This upright is the backbone of the middle stage in a telescopic robot lift, in dry air: it rides on two rails behind it and carries two in front, whose carriage tilts it with 60 N m from up to 480 mm above the rear blocks. Heights run from its foot, widths from its centreline: end plates at 0 and 714 mm take M6 screws at ±46 and ±72 and 6 mm dowels at ±122, all 10 mm behind the front; the 15 mm front rails lie at ±60, with twelve M4 screws each at 60 mm pitch from 22. Behind, M4 screws hold blocks at ±60 (26 mm squares round 50.5 and 170.5) and a clamp at +60 (26 × 15 round 110.5), stop lugs need M6 at ±27, heights 182 and 202, and a switch flag M3 at +101.7, heights 33 and 47; a nut housing, 64 mm across its flange and 36 behind the front, rises 43. We need 120 a year.

The load bends the plate about its thin direction, so thickness and the rails decide its stiffness. I take 6061-T6 plate, 20 mm thick and 264 wide. Acting fully with the two steel rails, it has about 450,000 mm⁴ in aluminium terms: 60,000 × 480 / (69,000 × 450,000) gives a tilt of 0.9 mrad. This is why the rails are screwed down every 60 mm: the screws' grip makes them bend with the plate. The grooves, 1.5 mm deep, keep them straight.

Three pockets, 76 mm wide and 15 deep, lie between the rails and save 1.7 kg. A solid land from 162 to 222 mm stays for the stop lugs' M6 threads. At the foot, an opening 70 wide and 50 high clears the nut housing.

The rear blocks are screwed on from the front, through counterbores beside the grooves. Grooves and guide holes are milled in one set-up, but the 4.5 mm holes let the rear blocks shift 0.25 mm each way on their M4 screws, up to 4 mrad over the 120 mm between them. So the front rails are set parallel to the rear ones with a dial gauge before these screws are tightened. The end dowels are pressed in.

CAD program (CadQuery, mm):

```python
"""Stage frame. The plate that rides on the lower rails and carries the upper ones; origin under its front face."""

import cadquery as cq


def both(*points):
    """Each point with its mirror image in y."""
    return [(x, side * y, *rest) for x, y, *rest in points for side in ((1, -1) if y else (1,))]


PITCH = {1.6: 0.35, 2: 0.4, 2.5: 0.45, 3: 0.5, 4: 0.7, 5: 0.8, 6: 1, 8: 1.25}
CLEARANCE = {1.6: 1.8, 2: 2.4, 2.5: 2.9, 3: 3.4, 4: 4.5, 5: 5.5, 6: 6.6, 8: 9}
COUNTERBORE = {2: 4.3, 3: 6.5, 4: 7.8, 5: 9.5, 6: 11, 8: 14}
DOWEL_TIGHT = -0.02
STAGE_STROKE = 450  # two stages, 900 in all
OVERTRAVEL = 16
STAGE_TRAVEL = STAGE_STROKE + 2 * OVERTRAVEL
LIFT_GUIDE = dict(rail_w=15, length=700, holes=12, pitch=60, block_l=61, across=26, along=26)
RAIL_CLAMP = dict(LIFT_GUIDE, block_l=25, along=15)
FOOT_Z, FOOT_T = 84, 16  # of the middle stage
FRAME_Z = FOOT_Z + FOOT_T
BUMPER_L = 20
BLOCK_FOOT, BLOCK_SPAN, BLOCK_SCREW_SUNK = FRAME_Z + BUMPER_L, 181, 4.5  # the blocks on a rail stand 120 apart
BLOCK_ZS = (BLOCK_FOOT + LIFT_GUIDE["block_l"] / 2, BLOCK_FOOT + BLOCK_SPAN - LIFT_GUIDE["block_l"] / 2)
RAIL_CLAMP_Z = BLOCK_FOOT + BLOCK_SPAN / 2
SADDLE_Z = BLOCK_FOOT + BLOCK_SPAN
SADDLE_FLANGE = 11
STOP_Z = SADDLE_Z + SADDLE_FLANGE  # the saddle's ears and the frame's lugs meet the upper bumpers with this face
STAGE_TOP = STOP_Z + STAGE_TRAVEL + BUMPER_L
RAIL_Y, RAIL_Z, RAIL_GROOVE = 60, FRAME_Z + 2, 1.5
FRAME_T = 20
UPRIGHT_W = 36
UPRIGHT_SIDE = RAIL_Y + UPRIGHT_W / 2
DOWEL_D = 6
DOWEL_HOLE_L = 10
TOP_BUMPERS = both((139, 27))
FLAG_Z = 140
SWITCH_SLOT = 6.7
FRAME_L = STAGE_TOP - FRAME_Z
STAGE_HALF = 132
FRAME_SCREWS, FRAME_DOWELS = both((FRAME_T / 2, 46), (FRAME_T / 2, 72)), both((FRAME_T / 2, 122))
FRAME_BAYS = [(66, 162), (222, 455), (465, 698)]  # lightening pockets, over the foot
STOP_LUG_SCREW_ZS = (-10, -30)
FLAG_SCREWS = [(17, 7), (17, -7)]
FLAG_Y = UPRIGHT_SIDE + SWITCH_SLOT


def counterbored(part, face, points, size, depth, sunk):
    return part.copyWorkplane(face).pushPoints(points).cboreHole(CLEARANCE[size], COUNTERBORE[size], sunk, depth)


def tapped(part, face, points, size, depth, run_out=3):
    """Threads stand at their major diameter; a blind one is drilled run_out pitches deeper."""
    drill = round(size - PITCH[size] + 0.01, 1)
    return part.copyWorkplane(face).pushPoints(points).cboreHole(drill, size, depth, depth + run_out * PITCH[size])


def rail_holes(guide):
    return [(k - (guide["holes"] - 1) / 2) * guide["pitch"] for k in range(guide["holes"])]


def block_holes(guide):
    return both((guide["along"] / 2, guide["across"] / 2), (-guide["along"] / 2, guide["across"] / 2))


# places on the front face are (z, y), on the back face (y, z)
RAIL_SCREWS = both(*[(RAIL_Z + LIFT_GUIDE["length"] / 2 + step, RAIL_Y) for step in rail_holes(LIFT_GUIDE)])
BLOCK_SCREWS = [(z + dz, side * RAIL_Y + dy) for side in (1, -1) for z in BLOCK_ZS for dz, dy in block_holes(LIFT_GUIDE)]
RAIL_CLAMP_SCREWS = [(RAIL_CLAMP_Z + dz, RAIL_Y + dy) for dz, dy in block_holes(RAIL_CLAMP)]
STOP_LUG_SCREWS = [(y, STOP_Z + z) for _, y in TOP_BUMPERS for z in STOP_LUG_SCREW_ZS]

front = cq.Workplane("ZY", origin=(0, 0, -FRAME_Z))
groove = cq.Workplane("ZY", origin=(RAIL_GROOVE, 0, -FRAME_Z))
back = cq.Workplane("YZ", origin=(FRAME_T, 0, -FRAME_Z))
bottom = cq.Workplane(cq.Plane(origin=(0, 0, 0), xDir=(1, 0, 0), normal=(0, 0, -1)))
top = cq.Workplane("XY", origin=(0, 0, FRAME_L))

frame = cq.Workplane("XY").box(FRAME_T, 2 * STAGE_HALF, FRAME_L, centered=(False, True, False))
frame = frame.cut(
    cq.Workplane("XY")
    .pushPoints(both((RAIL_GROOVE / 2, RAIL_Y)))
    .rect(RAIL_GROOVE, LIFT_GUIDE["rail_w"] + 0.06)
    .extrude(FRAME_L)
)
for low, high in FRAME_BAYS:
    frame = frame.cut(
        cq.Workplane("XY", origin=(0, 0, low))
        .box(FRAME_T - 5, 76, high - low, centered=(False, True, False))
        .edges("|X")
        .fillet(10)
    )
# round the rotary nut
frame = frame.cut(
    cq.Workplane("XY", origin=(0, 0, -1))
    .box(FRAME_T, 70, 51, centered=(False, True, False))
    .faces(">Z")
    .edges("|X")
    .fillet(10)
)

frame = tapped(frame, groove, RAIL_SCREWS, 4, 9)
frame = counterbored(frame, front, BLOCK_SCREWS + RAIL_CLAMP_SCREWS, 4, FRAME_T, BLOCK_SCREW_SUNK)
for end in (bottom, top):
    frame = tapped(frame, end, FRAME_SCREWS, 6, 14)
    frame = frame.copyWorkplane(end).pushPoints(FRAME_DOWELS).hole(DOWEL_D + DOWEL_TIGHT, DOWEL_HOLE_L)
frame = tapped(frame, back, STOP_LUG_SCREWS, 6, 14)
frame = tapped(frame, back, [(FLAG_Y + y, FLAG_Z + z) for y, z in FLAG_SCREWS], 3, 7)

result = frame
```
